A plastic cover closes the rear of a robot's elbow, and the joint between them must keep out dust and light oil mist.

- The metal face and the cover's rim share one outline: 90 mm wide, from y = −49.4 to 80.5, with corner radii of 16 at the top and 11 at the bottom.
- The rim is 2.8 mm wide. At each corner it widens inward round a screw, to a radius of 5.6 mm about the screw's centre.
- Screws stand at (±37, 73) and (±38, −42.5). Round each is a hard pad, 6.8 to 6.9 mm across, which touches the metal and sets the gap between rim and face at 1 mm. The seal must not get under these pads.
- The cover comes off for service, and the seal should come away with it.
- 500 a year, fitted by hand.

The gap is fixed at 1 mm, so the seal has to be soft and thicker than that. I use closed-cell foam 1.5 mm thick, which is squeezed by a third. It is self-adhesive and stays on the cover's rim when the cover is taken off.

It is one flat ring, laser cut from sheet, so 500 a year need no die. The ring has the full width of the rim, 2.8 mm, along the sides.

At the corners it passes inside the screws. A 7.1 mm wide notch, open to the outside, leaves about 0.1 mm on each side of the pad, so no foam is trapped beneath it. About 2 mm of foam remains between the notch and the inside of the cover. The screw holes therefore lie outside the sealed line and need no seals of their own.

The model, in CadQuery:

```python
"""Elbow gasket."""

import math
import cadquery as cq

DRAFT = math.tan(math.radians(1.1))  # draft of castings and covers
COVER_WALL = 2.8
NOTCH_R = 3.4
NOTCH_WALL = 2.2
FOAM, GASKET = 1.5, 1  # a gasket's sheet, and the gap that it is squeezed to
ELBOW_SIDE = 45
ELBOW_EDGES = (16, 11)
ELBOW_SCREWS = [(37, 73, 45), (-37, 73, 135), (-38, -42.5, 225), (38, -42.5, 315)]


def oblong(x0, x1, y0, y1, inset):
    top, bottom = ELBOW_EDGES
    return (
        cq.Workplane("XY")
        .center((x0 + x1) / 2, (y0 + y1) / 2)
        .rect(x1 - x0 - 2 * inset, y1 - y0 - 2 * inset)
        .extrude(FOAM)
        .edges("|Z and >Y")
        .fillet(top - inset)
        .edges("|Z and <Y")
        .fillet(bottom - inset)
    )


def slot(r, x, y, angle):
    """A notch around a screw head, which runs outward from the screw."""
    return (
        cq.Workplane("XY")
        .center(7, 0)
        .slot2D(14 + 2 * r, 2 * r)
        .extrude(FOAM)
        .rotate((0, 0, 0), (0, 0, 1), angle)
        .translate((x, y, 0))
    )


# The cover's rim lies at the height of the gasket's gap, where the draft has drawn its walls in
inset = GASKET * DRAFT
outside = oblong(-ELBOW_SIDE, ELBOW_SIDE, -49.4, 80.5, inset)
room = oblong(-ELBOW_SIDE, ELBOW_SIDE, -49.4, 80.5, COVER_WALL + inset)
for screw in ELBOW_SCREWS:
    room = room.cut(slot(NOTCH_R + NOTCH_WALL + (GASKET + 2) * DRAFT, *screw))

# Self-adhesive closed-cell foam in the shape of a cover's rim, which passes inside the screws; drawn at its free thickness
seal = outside.cut(room)
for screw in ELBOW_SCREWS:
    seal = seal.cut(slot(NOTCH_R + 0.15, *screw))

result = seal
```
